This arm holds an electric thruster out from the frame of an underwater vehicle and leads its cable inboard. Distances are measured outward from the frame rail's outer face.

1. Inner end: stands in a 28.3 mm hole in a 10 mm aluminium foot plate and is joined to it for good, flush with the rail.
2. Outer end: the motor's socket, M28 x 1.5, 20 mm deep, with its mouth at 116 mm. The motor's axis is at 178 mm.
3. The 8.2 mm motor lead runs through the arm. A rubber bush on it, with a 16 mm flange, sits on the socket's floor, and resin is poured in round both.
4. At the motor's axis: 105 N of thrust lengthwise, and 230 N upward if the vehicle leans over ashore. The upward load comes in at the collar that ties the motor to its shroud, 147 mm ahead of the arm's centre line.
5. Fresh water to 12 m. Two are needed a year.

The arm has to be a tube, since the cable goes through it, and the socket sets its outside at 28 mm. I turn it from 6061, which can be welded to the foot.

Its length follows from the socket: 116 + 20 = 136 mm. The bore is 20 mm, so that resin can flow past the bush's 16 mm flange with 2 mm all round.

Bending is worst at the foot's outer face, 168 mm from the motor's axis: 230 · 0.168 = 38.6 N m. The section modulus is 1,594 mm³, which gives 24 MPa. The same load also twists the arm, with 230 · 0.147 = 33.8 N m, or 10.6 MPa of shear. Together they come to √(24² + 3 · 10.6²) = 30 MPa. That is low enough for 6061 softened by welding. A 1.2 mm chamfer on the outer end starts the thread in the socket. There is no shoulder, so the motor can be turned to its angle before the thread is locked.

CAD program (FreeCAD, mm):

```python
"""Strut."""

import FreeCAD as App
import Part
from FreeCAD import Vector

RAIL = 20
RAIL_X = 102
RAIL_OUT = RAIL_X + RAIL / 2
THRUST_X = 290
SOCKET_REACH = 62
SOCKET_DEPTH = 20
STRUT_D = 28
STRUT_BORE = 20
STRUT_LEAD = 1.2
STRUT_L = THRUST_X - SOCKET_REACH + SOCKET_DEPTH - RAIL_OUT


def rod(d, z0, z1):
    """A cylinder along Z."""
    return Part.makeCylinder(d / 2, abs(z1 - z0), Vector(0, 0, min(z0, z1)))


strut = rod(STRUT_D, 0, STRUT_L)
top_edges = [e for e in strut.Edges if abs(e.CenterOfMass.z - STRUT_L) < 0.01]
strut = strut.makeChamfer(STRUT_LEAD, top_edges)
strut = strut.cut(rod(STRUT_BORE, 0, STRUT_L))

result = strut
Part.show(result)
```
